- Rear beam on which two robot arms travel sideways. It carries their ball rail and the toothed rack that drives them.
- Datum: midway between two short posts, on their centre line, at their tops; y back, z up, mm.
- Posts: 50.8 square, centres at x ±734.6, M8 threads 13 either side of centre.
- Rail: 15 wide, 1,416 long, middle at x 30, front face at y −35.5. Rack: 1,280 long, middle at x 30, back face at y 29.4. Both feet at z 87.4, M4 screws, parallel to each other. The rail has 24 screws, 60 apart on y −28, and the rack 7, 200 apart on y 23; both rows have their middle at x 30.
- End buffers: M6 at x −690 and 750, y −24.5.
- Room: arms pass at y −58, a pane stands at y 53, and the corner posts are 1,530 apart.
- Load: tips pressed on with 768 N, 485 behind the front rail, which is 614 from this one: 768 x 485 / 614 = 607 N upward. Each arm also pushes along the rack with 127 N.
- 300 a year.

Rail and rack must stay parallel, or the pinions would bind or rattle along the travel. Both therefore sit on one beam, in two seats milled in the same set-up. Each seat is 22 mm wide and 1.5 mm deep. The rail's front face and the rack's back face lie against the shoulders, so neither has to be aligned by eye.

The beam is a 6061-T6 box tube, 101.6 x 88.9 mm and 1,520 mm long. The width holds both seats, with 21 mm between them. Through that strip pass the 14 mm holes for the M8 post screws, whose heads clamp the lower wall.

Under 607 N at mid-span it bends 607 x 1,469³ / (48 x 69,000 x 3,038,000) = 0.19 mm. The 7.94 mm wall still has 6.4 mm under the seats, about 1.6 diameters of M4 thread. The seats stay bare, and the other faces are powder coated.

CAD program (build123d, mm):

```python
"""X beam. Drawn in the machine's frame: the datum between the posts' tops lies at x 0, y 336, z 511.1."""

import math
from typing import NamedTuple
from build123d import *

UP = (0, 0, 1)
RIGHT = (1, 0, 0)
BACK = (0, 1, 0)
PITCH = {3: 0.5, 4: 0.7, 5: 0.8, 6: 1, 8: 1.25}
CLEARANCE = {3: 3.4, 4: 4.5, 5: 5.5, 6: 6.6, 8: 9}
CAP, BUTTON, SUNK, SET = "ISO4762", "ISO7380", "ISO10642", "ISO4026"
HEADS = {CAP: {3: 5.5, 4: 7, 5: 8.5, 6: 10, 8: 13}, BUTTON: {3: 5.7, 4: 7.6, 5: 9.5, 6: 10.5}, SUNK: {3: 6.72, 4: 8.96, 5: 11.2, 6: 13.44, 8: 17.92}}


class Screws(NamedTuple):
    """A hole series: like screws, and the seats of their heads."""
    kind: str
    d: int
    length: float
    seats: list

    def on(self, *places):
        return self._replace(seats=[place * seat for place in places for seat in self.seats])


class Guide(NamedTuple):
    """A profile rail and its ball carriage."""
    width: float
    height: float
    pitch: float
    screw: int
    sink: float
    top: float
    gap: float
    block: tuple
    holes: tuple
    deep: float

    def rail_screws(self, rail, length):
        return Screws(CAP, self.screw, length, seats(UP, row(self.pitch, int((rail - 12) // self.pitch) + 1), 0, self.height - self.sink))

    def carriage_screws(self, plate, length):
        return Screws(CAP, self.screw, length, seats(UP, pair(self.holes[0] / 2), pair(self.holes[1] / 2), self.top + plate))


def pair(half, about=0):
    return (about - half, about + half)


def row(pitch, count, about=0):
    return tuple(about + pitch * (k - (count - 1) / 2) for k in range(count))


def facing(way, at, x_dir=None):
    return Location(Plane(at, x_dir or (BACK if way[0] else RIGHT), way))


def seats(way, *xyz):
    xs, ys, zs = (v if isinstance(v, tuple) else (v,) for v in xyz)
    return [facing(way, (x, y, z)) for x in xs for y in ys for z in zs]


HERE = Location()
PLATE = 12.7
BAR, TUBE_WALL = 50.8, 6.35
RAIL_WALL, RAIL_SEAT = 7.938, (22, 1.5)  # the wall of the beams that carry the X rails; width and depth of the milled seats
RAIL_15 = Guide(15, 15, 60, 4, 5.3, 28, 4.3, (61.4, 34), (26, 26), 5)
BUFFER_D = 20
BASE_Z = 25
BASE_H = 88.9
DECK_LOW = BASE_Z + BASE_H
DECK_Z = DECK_LOW + PLATE
BEAM_Z = 850
POST_H = BEAM_Z - DECK_Z
X_BEAM_L, X_BEAM_W, X_BEAM_H, X_BEAM_Y, X_BEAM_TOP = 1520, 101.6, 88.9, 336, 600
SHORT_POSTS, SHORT_POST_H = [Pos(x, X_BEAM_Y, DECK_Z) for x in pair((X_BEAM_L - BAR) / 2)], X_BEAM_TOP - X_BEAM_H - DECK_Z
FRONT_BEAM_BOLTS, REAR_BEAM_BOLTS, X_BEAM_BOLTS = (Screws(CAP, 8, 20, seats(UP, pair(13), y, z)) for y, z in ((-14, POST_H + RAIL_WALL), (0, POST_H + TUBE_WALL), (0, SHORT_POST_H + RAIL_WALL)))
X_LIMITS = (-580, 640)
ARM_FOOT_L = 200
X_BUFFER_H = 36
X_STOPS = (X_LIMITS[0] - (ARM_FOOT_L + BUFFER_D) / 2, X_LIMITS[1] + (ARM_FOOT_L + BUFFER_D) / 2)  # they meet the arms' feet, with the carriages still on the rail
X_RAIL_L = 1416
REAR_RAIL_Y = 308
REAR_RAIL_Z = X_BEAM_TOP - RAIL_SEAT[1]
REAR_RAIL = Pos(sum(X_LIMITS) / 2, REAR_RAIL_Y, REAR_RAIL_Z)
X_MODULE = 1.5
X_TEETH = 20
RACK = (15.875, 22.225)
PINION_Y = 336
RACK_AT = Pos(sum(X_LIMITS) / 2, PINION_Y + X_MODULE * X_TEETH / 2, REAR_RAIL_Z)
X_SEATS = (REAR_RAIL_Y + (RAIL_SEAT[0] - RAIL_15.width) / 2, RACK_AT.position.Y + RACK[0] - X_MODULE - RAIL_SEAT[0] / 2)  # the rail's front and the rack's back lie against their shoulders
X_BUFFERS, X_BUFFER_SCREW = seats(UP, X_STOPS, X_SEATS[0], REAR_RAIL_Z), Screws(CAP, 6, 45, [Pos(0, 0, X_BUFFER_H)])
RACK_SCREWS = Screws(CAP, 4, 30, seats(UP, row(200, 7), 8, RACK[1]))


def block(x, y, z, mode=Mode.ADD):
    with Locations((min(x), min(y), min(z))):
        Box(*(abs(b - a) for a, b in (x, y, z)), align=Align.MIN, mode=mode)


def rod(d, span, places=(HERE,), mode=Mode.ADD):
    with Locations(*[place * Pos(0, 0, sum(span) / 2) for place in places]):
        Cylinder(d / 2, abs(span[1] - span[0]), mode=mode)


def bore(d, span, places=(HERE,)):
    rod(d, span, places, Mode.SUBTRACT)


def clear(*series, counterbore=0, play=0):
    for s in series:
        bore(CLEARANCE[s.d] + play, (-s.length, 1), s.seats)
        if counterbore:
            bore(math.ceil(HEADS[s.kind][s.d] + 0.5), (0, counterbore), s.seats)
        if s.kind == SUNK:
            r = HEADS[SUNK][s.d] / 2 + 0.5
            with Locations(*[seat * Pos(0, 0, 0.5) for seat in s.seats]):
                Cone(1, r, r - 1, align=(Align.CENTER, Align.CENTER, Align.MAX), mode=Mode.SUBTRACT)


def tap(*series):
    for s in series:
        bore(s.d, (-s.length - 3.5 * PITCH[s.d], 10 * (s.kind == SET)), s.seats)


def tube_along_x(length, y, width, z, wall=TUBE_WALL):
    block(pair(length / 2), pair(width / 2, y), z)
    block(pair(length / 2), pair(width / 2 - wall, y), (z[0] + wall, z[1] - wall), Mode.SUBTRACT)


with BuildPart() as beam:
    tube_along_x(X_BEAM_L, X_BEAM_Y, X_BEAM_W, (X_BEAM_TOP - X_BEAM_H, X_BEAM_TOP), RAIL_WALL)
    for y in X_SEATS:
        block(pair(X_BEAM_L / 2), pair(RAIL_SEAT[0] / 2, y), (REAR_RAIL_Z, X_BEAM_TOP), Mode.SUBTRACT)
    clear(X_BEAM_BOLTS.on(*SHORT_POSTS), counterbore=X_BEAM_H)
    tap(RAIL_15.rail_screws(X_RAIL_L, 16).on(REAR_RAIL), RACK_SCREWS.on(RACK_AT), X_BUFFER_SCREW.on(*X_BUFFERS))

result = beam.part
```
